A quadcopter's motion sensor needs shielding from rotor vibration, which comes at about 350 Hz in a hover. This pad lies between the sensor's board and the deck, and it is all that holds the board.

The board is 16 × 26 × 1 mm with 1.5 mm corner radii and a flat underside. It weighs a gram or two. The deck has a recess of 16.6 × 26.6 mm, 0.6 mm deep. The board must not touch the recess's rim, even when its plug is pushed in from the side. From the recess's floor to the computer above there are 13.6 mm, of which the board and its connector take 3.9 mm.

Five a year, in dry air at 5 to 35 °C.

The pad has to be soft and also act as the fastening, so it is foam tape that sticks on both sides. Screws would carry the vibration straight into the board.

It is four 4 mm squares of soft foam, with a modulus of about 0.1 MPa. Their middles are 9 mm apart across the board and 15 mm apart along it, which leaves at least 1.8 mm to the recess's rim. At 4 mm thick they lift the board 3.4 mm above the deck's surface, so the foam can squash and lean without the board meeting the rim. The connector then ends 5.7 mm below the computer. The motor wires that cross above it would just touch it and bring vibration back, so the wiring's designer is asked to lead them 1 mm higher.

The squares are all alike, so the program draws one, and the designer of the assembly is asked to place it four times, at those distances. They are cut from sheet, twenty a year, with no die to pay for, and set out with a ruler. How much of the 350 Hz the pad takes out depends on the foam's stiffness under so light a board, and that has to be measured in a hover.

A single pad over the board's full outline, 2 mm thick, would take out none. Even in this soft foam it makes a spring of 0.1 × 414 / 2 = 20.7 N/mm. A 1.5 g board bounces on that at about 590 Hz, and gets the 350 Hz about one and a half times as strong; shielding starts only when the board bounces below 350 / √2 = 247 Hz. The four squares give 0.1 × 64 / 4 = 1.6 N/mm and about 164 Hz, in tilting as in bouncing, which lets some 0.3 of the vibration through; a board of only 1 g comes to about 201 Hz and gets half. Right under the corners they would stiffen the board against tilting, to about 240 Hz, and nearly all of that motion would reach the sensor. With so little foam, a finger has to back the board's far edge while the plug is pushed in, and a fingernail its near edge, beside the plug, while it is pulled out.

CAD program (CadQuery, mm):

```python
"""Foam pad: one of the four squares under the board."""

import cadquery as cq

FOAM_W = 4  # small, so that four are soft enough for so light a board
FOAM_T = 4

result = cq.Workplane("XY").rect(FOAM_W, FOAM_W).extrude(FOAM_T)
```
